Design the clamping nut that pushes an ER25 collet into its seat and draws it out again when undone. From the collet's front face rearward, the collet has a 30 degree cone growing to 26 mm at 5 mm, then a 22 mm groove up to 8.1 mm, and eight 0.6 mm slits open at its face; the chuck's M32 x 1.5 nose starts at 11.7 mm, has 14 mm of thread and ends at a 42 mm shoulder at 27 mm, and the nut must advance 4.4 mm from first touch. A hand spanner applies up to 120 N·m, giving 23 kN of thrust, tools up to 16 mm pass through the front, the chuck must enter a 50 mm bore and spins wet at 12,000 rpm with 7.9 g·mm of unbalance allowed for the whole assembly, and we build 3,000 a year.

The hard part is gripping a 26 mm head that must also get in. Its slits let it shrink only about 1.5 mm, so a concentric lip with useful overlap would never pass. A 25.7 mm opening set 1.35 mm off centre leaves a lip that overlaps by 1.5 mm on one side, and the collet hooks in aslant. After full travel the lip is still 0.6 mm from the nose.

The opening's lead-in relieves the thrust cone over about 104 degrees, and the nut is 12 g·mm out of balance, more than the whole assembly may have. Five 2 mm holes in the rear face, on the lip's side, take out nearly all of it.

The nut is turned from C45 bar and hardened, then the cone is ground; a 27 mm recess gives the wheel room. Six slots, 6 mm wide and 3 mm deep, take the spanner and leave 1.8 mm of wall at the thread relief. They end 5 mm short of the rear face.

CAD program (CadQuery, mm):

```python
"""Nut."""

from math import radians, tan
import cadquery as cq

THREAD_D = 32
LEAD_IN_L, LEAD_IN_ANGLE = 0.6, 30  # on the lip's rear edge
COLLET_D = 26
HEAD_L, HEAD_ANGLE = 5, 30
GROOVE_D = 22
NUT_D, NUT_L, NUT_FACE_D, NUT_BEVEL, NUT_BLEND, NUT_BREAK = 42, 20, 31, 30, 1.5, 0.8
SLOTS, SLOT_W, SLOT_FLOOR, SLOT_L, SLOT_RAMP = 6, 6, 18, 15, 30
SLOT_BLEND = 7  # the side cutter's radius
OPENING_D = 20.8
RECESS_D, RECESS_Z = 27, 4
LIP_FRONT, LIP_BACK, LIP_D, LIP_OFFSET = 5.3, 6.7, 25.7, 1.35
RELIEF_D, RELIEF_W = 32.4, 3
BALANCE_HOLES, BALANCE_D, BALANCE_DEPTH, BALANCE_R, BALANCE_ARC = 5, 2, 5.5, 18.5, 60
HEAD_SLOPE = tan(radians(HEAD_ANGLE))
LEAD_IN_W = LEAD_IN_L * tan(radians(LEAD_IN_ANGLE))
BEVEL_L = (NUT_D - NUT_FACE_D) / 2 * tan(radians(NUT_BEVEL))
OPENING_L = HEAD_L - (COLLET_D - OPENING_D) / 2 / HEAD_SLOPE
RAMP_Z = SLOT_L - (NUT_D / 2 - SLOT_FLOOR) / tan(radians(SLOT_RAMP))


def head_r(z):
    """Radius of the 30 degree cone of collet and nut."""
    return COLLET_D / 2 - (HEAD_L - z) * HEAD_SLOPE


rim, bore = NUT_D / 2, THREAD_D / 2
nut = (
    cq.Workplane("XZ")
    .polyline([
        (OPENING_D / 2, 0), (NUT_FACE_D / 2, 0), (rim, BEVEL_L), (rim, NUT_L), (bore, NUT_L),
        (bore, LIP_BACK + RELIEF_W), (RELIEF_D / 2, LIP_BACK + RELIEF_W), (RELIEF_D / 2, LIP_BACK),
        (GROOVE_D / 2, LIP_BACK), (GROOVE_D / 2, LIP_FRONT), (RECESS_D / 2, LIP_FRONT),
        (RECESS_D / 2, RECESS_Z), (head_r(RECESS_Z), RECESS_Z), (OPENING_D / 2, OPENING_L),
    ])
    .close()
    .revolve(360, (0, 0, 0), (0, 1, 0))
)
nut = nut.edges(cq.selectors.RadiusNthSelector(-1)).edges(">Z").chamfer(NUT_BREAK)
nut = nut.edges(cq.selectors.RadiusNthSelector(-1)).edges("<Z").fillet(NUT_BLEND)

# Off-centre opening: it leaves the extractor lip on one side
nut = (
    nut.copyWorkplane(cq.Workplane("XY", origin=(0, 0, LIP_BACK)))
    .pushPoints([(-LIP_OFFSET, 0)])
    .cskHole(LIP_D, LIP_D + 2 * LEAD_IN_W, 2 * LEAD_IN_ANGLE, depth=LIP_BACK - RECESS_Z)
)

# Holes that balance the lip; they end short of the spanner slots, wherever those lie
nut = (
    nut.copyWorkplane(cq.Workplane("XY", origin=(0, 0, NUT_L)))
    .polarArray(BALANCE_R, -BALANCE_ARC / 2, BALANCE_ARC, BALANCE_HOLES)
    .hole(BALANCE_D, BALANCE_DEPTH)
)

# Spanner slots
slot = (
    cq.Workplane("XZ", origin=(0, SLOT_W / 2, 0))
    .polyline([(SLOT_FLOOR, 0), (rim, 0), (rim, SLOT_L), (SLOT_FLOOR, RAMP_Z)])
    .close()
    .extrude(SLOT_W)
    .edges("|Y")
    .edges(cq.selectors.NearestToPointSelector((SLOT_FLOOR, 0, RAMP_Z)))
    .fillet(SLOT_BLEND)
)
for i in range(SLOTS):
    nut = nut.cut(slot.rotate((0, 0, 0), (0, 0, 1), i * 360 / SLOTS))

result = nut
```
